A drone's pilot camera sits between two plates at the nose and needs a support at each side. Datum: the middle of the camera's tilt axis.

- The camera is 19 mm wide, weighs 8 g and has an M2 thread in each side, on the axis.
- It is set by hand to any angle up to 32° either way. M2 screws with wave washers clamp it there.
- A 6 mm round post stands 19 mm to each side and 7 mm behind the axis.
- The plates' facing sides are 10.75 mm above and below the axis.
- The screws must be reachable from the sides with the frame shut.
- One design should serve both sides; 1,000 pieces a year.

I let the frame hold the part. A sleeve with a 6.3 mm bore slides over the post, and the cheek is 21.5 mm tall, so the two plates trap it. It needs no screw of its own.

From the sleeve, a short web leads inward to a 2.5 mm wall that lies against the camera's side. With the camera between them, neither cheek can turn on its post. The wall runs from 6 mm ahead of the axis to 11.5 mm behind it, and has a 2.2 mm hole for the M2 screw. The sleeve starts 2.5 mm behind the axis, so a short key reaches the screw from the side.

The cheek is symmetrical about the tilt axis's height, so turned over it fits the other side. At 1,000 a year a mould would hardly pay, so it is sintered from nylon powder. The 1.35 mm sleeve wall is ample for an 8 g camera.

The model, in OpenSCAD:

```openscad
// Camera cheek. About the camera's pivot; the same piece serves the other side upside down.

$fn = 96;

ARM_T = 7;
PLATE_T = 2.5;
POST_H = 12;
Z_FLOOR = -ARM_T;
Z_DECK = PLATE_T;
Z_ROOF = Z_DECK + POST_H;
BAY_H = Z_ROOF - Z_FLOOR;
M2_CLEAR = 2.2;
NOSE_POSTS = [[-19, -90], [19, -90]];
SLEEVE_D = 9;
SLEEVE_BORE = 6.3;
CAMERA_Y = -97;
CAMERA_W = 19;
CHEEK_T = 2.5;
CHEEK_FRONT = -103;

post = NOSE_POSTS[1] - [0, CAMERA_Y];

module profile() {
    difference() {
        union() {
            translate([CAMERA_W / 2, CHEEK_FRONT - CAMERA_Y])
                square([CHEEK_T, post.y + SLEEVE_D / 2 - CHEEK_FRONT + CAMERA_Y]);
            translate([CAMERA_W / 2, post.y])
                square([post.x - CAMERA_W / 2, SLEEVE_D / 2]);
            translate(post)
                circle(d = SLEEVE_D);
        }
        translate(post)
            circle(d = SLEEVE_BORE);
    }
}

module cheek() {
    difference() {
        linear_extrude(BAY_H, center = true)
            profile();
        rotate([90, 0, 90])
            cylinder(d = M2_CLEAR, h = CAMERA_W);
    }
}

cheek();
```
